Two KF50 flanges are clamped face to face on a vacuum chamber, with a rubber ring between them. One piece must align the flanges and support the rubber.

- Each flange has a recess of 52.2 diameter, 2.5 deep, round a bore of up to 47.5.
- The O-ring is FKM, 55 inside with a 5 mm cord. It should be compressed by 15 to 25%, however hard the clamp is tightened.
- Air pushes the O-ring inwards all the time.
- The molecular beam passes through the middle: keep 47.5 clear.
- Bake at 120 °C, clean enough for 1e-8 mbar.
- It is handled at every opening and has to go in either way round.
- Yearly need: 50.

The squeeze must not depend on the user's hand, so the ring is also a stop. Its web is 3.9 thick, and the flanges close onto it. The 5 mm cord is then squeezed by 1.1, or 22%.

A lip stands 2 high on each side of the web. At 52 outside it has 0.1 of play a side in the recess, and it stays 0.5 off the bottom so that only the web sets the distance. The ring is symmetrical and cannot go in the wrong way.

The web's rim is 56 across, with a round cove 0.5 deep that follows the O-ring's cord. The rubber sits in it during assembly and leans on it when air pushes inwards.

The bore is 50, clear of the beam, and leaves lips 1 mm thick. I turn the ring from 304L tube with lips, cove and bore in one chucking, so that they are concentric.

CAD program (build123d, mm):

```python
"""Centring ring."""

from build123d import *

KF_LIP_D, KF_LIP_H, KF_WEB_T, KF_WEB_D, KF_RING_BORE = 52, 2, 3.9, 56, 50
O_RING_BORE, O_RING_CORD = 55, 5

with BuildPart() as ring:
    Cylinder(KF_LIP_D / 2, KF_WEB_T + 2 * KF_LIP_H)
    Cylinder(KF_WEB_D / 2, KF_WEB_T)
    Hole(KF_RING_BORE / 2)
    Torus((O_RING_BORE + O_RING_CORD) / 2, O_RING_CORD / 2, mode=Mode.SUBTRACT)  # the cove that keeps the O-ring

result = ring.part
```
